- Datum: middle of the seam with the wrist housing below; x toward the thumb, y to the back, z up.
- Job: close a prosthetic hand's wrist and hold the palm on it.
- Palm: its neck, 17 mm round with a flat at y -7.5, comes down to z 0; the palm's base is at z 12. The neck's end has pilots for 2.9 mm screws at x ±4.25, and its flat an M2 thread at z 8.1.
- A pin head, 3.2 mm across, hangs from the palm to z 9.2 at x 8.75, y -6.25, and must not drop out.
- Housing: 47 x 22 mm outside, 2 mm walls. Holes for 2.2 mm screws in the rear wall at x ±14, z -4, and in tubes ending at z -6 at x ±10.5, y -5.8.
- A circuit board's top edge, at z -7 and y 4.3 to 5.5, needs holding down.
- A push on the fingers puts 3.7 N m on the neck's end.
- 20 a year.

The neck's bending decides the cap. If the neck tips over its rear edge, 7.9 mm from the screws, each screw pulls with 3700 / 7.9 / 2 = 234 N. Under a 5.5 mm head that is about 17 MPa, which PA12 can bear. The socket's floor is 2.5 mm thick.

I print the cap from powder with the socket upright, so that it comes out round, and drill the pilots and the cross hole. The socket is 17.4 mm with a matching flat; the cross screw pulls the neck against it and sets the palm's angle.

The outside is 11.5 mm high and tapers from 47 to 36.5 mm above a straight skirt of 2.7 mm. A 6 mm lip enters the housing and lies against its rear wall, where two screws hold it. Two more bosses stand on the tubes. The rear bosses end 0.5 mm above the board and keep it down. A notch in the top leaves 0.6 mm under the pin's head, too little for the pin to escape.

CAD program (build123d, mm):

```python
"""Wrist cap."""

from build123d import *

SEAT_PLAY = 0.2  # a side, round the palm's neck
PRINT_PLAY = 0.3  # a side, where one print enters another
LEAD_IN = 0.4
SERVO_W, SERVO_T, SERVO_H = 31.5, 9.5, 32.7
SERVO_AXIS = 7  # from the nearer edge
SERVO_MID = SERVO_AXIS - SERVO_W / 2
TAPPING_PILOT = 1.75
NECK_CLEAR = 3.3
CROSS_SCREW_CLEAR = 2.4
TAPPING_DEPTH = 7
PIN_HEAD_D, PIN_HEAD_H = 3.2, 2.8
WRIST_W, WRIST_H = 47, 44
WRIST_D = 22
WRIST_EDGE, SEAM = 0.6, 0.3
WALL, ROOF = 2, 2.5
TUBE_X = 10.5
TUBE_Y = -5.8
CAP_H, CAP_SKIRT, CAP_TOP_W = 11.5, 2.7, 36.5
CAP_LIP, CAP_LIP_WALL = 6, 1.6
CAP_SCREW_X, CAP_SCREW_Z, CAP_BOSS_W = 14, -4, 6
CROSS_SCREW_DOWN = 3.4
BOARD_H = 28
BOARD_Z = 23
BOARD_PLAY = 0.5  # its room under the cap
BOARD_ROOM = BOARD_Z + BOARD_H / 2 + BOARD_PLAY
PALM_GAP = 0.5
NECK_D = 17
NECK_L, NECK_FLAT = 12, 7.5
NECK_FLOOR, NECK_SCREW_X = 2.5, (-4.25, 4.25)  # two screws draw the neck's end onto the floor of its socket
MID_WALL = 3  # between the two servos
THUMB_SERVO_LOW = 7.5
THUMB_AXIS = Vector(-SERVO_MID, -(MID_WALL + SERVO_T) / 2, THUMB_SERVO_LOW + SERVO_H)
FORWARD = (0, -1, 0)
BACKWARD = (0, 1, 0)
UP = (0, 0, 1)


def block(x0, x1, y0, y1, z0, z1):
    return Solid.make_box(x1 - x0, y1 - y0, z1 - z0, Plane((x0, y0, z0)))


def hole(at, along, d, depth, lead_in=LEAD_IN):
    """The room of a hole that starts at a face, with a chamfered mouth."""
    r = d / 2
    with BuildPart() as room:
        with BuildSketch(Plane.XZ):
            Polygon((0, -0.1), (r + lead_in + 0.1, -0.1), (r, lead_in), (r, depth), (0, depth), align=None)
        revolve(axis=Axis.Z)
    return Plane(at, z_dir=along) * room.part


NECK_SEAT = CAP_H + PALM_GAP - NECK_L  # the socket's floor, in the cap

inner_w, inner_d, back = WRIST_W - 2 * (WALL + PRINT_PLAY), WRIST_D - 2 * (WALL + PRINT_PLAY), WRIST_D / 2 - WALL
with BuildPart() as cap:
    with BuildSketch(Plane.XZ) as front:
        Polygon((0, 0), (WRIST_W / 2, 0), (WRIST_W / 2, CAP_SKIRT), (CAP_TOP_W / 2, CAP_H), (0, CAP_H), align=None)
        mirror(about=Plane.YZ)
        fillet(front.vertices().filter_by_position(Axis.Y, 1, CAP_H), 2)
    extrude(amount=WRIST_D / 2, both=True)
    fillet(cap.edges().filter_by(Plane.XZ).filter_by(lambda e: abs(e.center().Y) > 1 and e.center().Z > 0.1), WRIST_EDGE)
    chamfer(cap.faces().sort_by(Axis.Z)[0].edges(), SEAM)
    with BuildSketch():  # the lip that enters the housing, and lies against its back wall
        with Locations((0, back)):
            RectangleRounded(inner_w, inner_d, 1.5, align=(Align.CENTER, Align.MAX))
    extrude(amount=-CAP_LIP)
    chamfer(cap.faces().sort_by(Axis.Z)[0].edges(), 1.5 * LEAD_IN)
    with BuildSketch(Plane.XZ.offset(-PRINT_PLAY)):  # hollow under the roof, round the neck's socket
        side, socket, floor = inner_w / 2 - CAP_LIP_WALL, NECK_D / 2 + SEAT_PLAY + ROOF, NECK_SEAT - NECK_FLOOR
        Polygon((0, -CAP_LIP), (side, -CAP_LIP), (side, CAP_SKIRT), (CAP_TOP_W / 2 - 1.5, CAP_H - ROOF), (socket, CAP_H - ROOF), (socket, floor), (0, floor), align=None)
        mirror(about=Plane.YZ)
    extrude(amount=inner_d / 2 - CAP_LIP_WALL, both=True, mode=Mode.SUBTRACT)
    for x in (-CAP_SCREW_X, CAP_SCREW_X):  # bosses of the rear screws, whose flat ends keep the board down
        with BuildPart() as boss:
            add(block(x - CAP_BOSS_W / 2, x + CAP_BOSS_W / 2, back - TAPPING_DEPTH - 1, back, BOARD_ROOM - WRIST_H, CAP_H / 2))
            chamfer(boss.faces().sort_by(Axis.Z)[0].edges(), LEAD_IN)
        add(hole((x, back, CAP_SCREW_Z), FORWARD, TAPPING_PILOT, TAPPING_DEPTH, 0.2), mode=Mode.SUBTRACT)
    for x in (-TUBE_X, TUBE_X):  # bosses that stand on the housing's tubes
        add(block(x - CAP_BOSS_W / 2, x + CAP_BOSS_W / 2, back - inner_d + 1, TUBE_Y + CAP_BOSS_W / 2, -CAP_LIP, CAP_H / 2))
        add(hole((x, TUBE_Y, -CAP_LIP), UP, TAPPING_PILOT, TAPPING_DEPTH, 0.2), mode=Mode.SUBTRACT)
    with BuildSketch(Plane.XY.offset(CAP_H)):  # the socket; the cross screw draws the neck against its flat, which clocks the palm
        Circle(NECK_D / 2 + SEAT_PLAY)
        split(bisect_by=Plane.XZ.offset(NECK_FLAT), keep=Keep.BOTTOM)
    extrude(amount=PALM_GAP - NECK_L, mode=Mode.SUBTRACT)
    chamfer(cap.faces().sort_by(Axis.Z)[-1].inner_wires()[0].edges(), LEAD_IN)
    for x in NECK_SCREW_X:
        add(hole((x, 0, NECK_SEAT - NECK_FLOOR), UP, NECK_CLEAR, NECK_FLOOR + 1, 0.1), mode=Mode.SUBTRACT)
    with BuildSketch(Plane.XY.offset(CAP_H)):  # notch for the head of the thumb's pin, which it traps
        SlotCenterPoint((0, 0), (THUMB_AXIS.X, THUMB_AXIS.Y), PIN_HEAD_D + 4 * PRINT_PLAY)
        split(bisect_by=Plane.YZ)
    extrude(amount=PALM_GAP - PIN_HEAD_H - 2 * PRINT_PLAY, mode=Mode.SUBTRACT)
    add(hole((0, -WRIST_D / 2, CAP_H - CROSS_SCREW_DOWN), BACKWARD, CROSS_SCREW_CLEAR, WRIST_D / 2, 0.1), mode=Mode.SUBTRACT)

result = cap.part
```
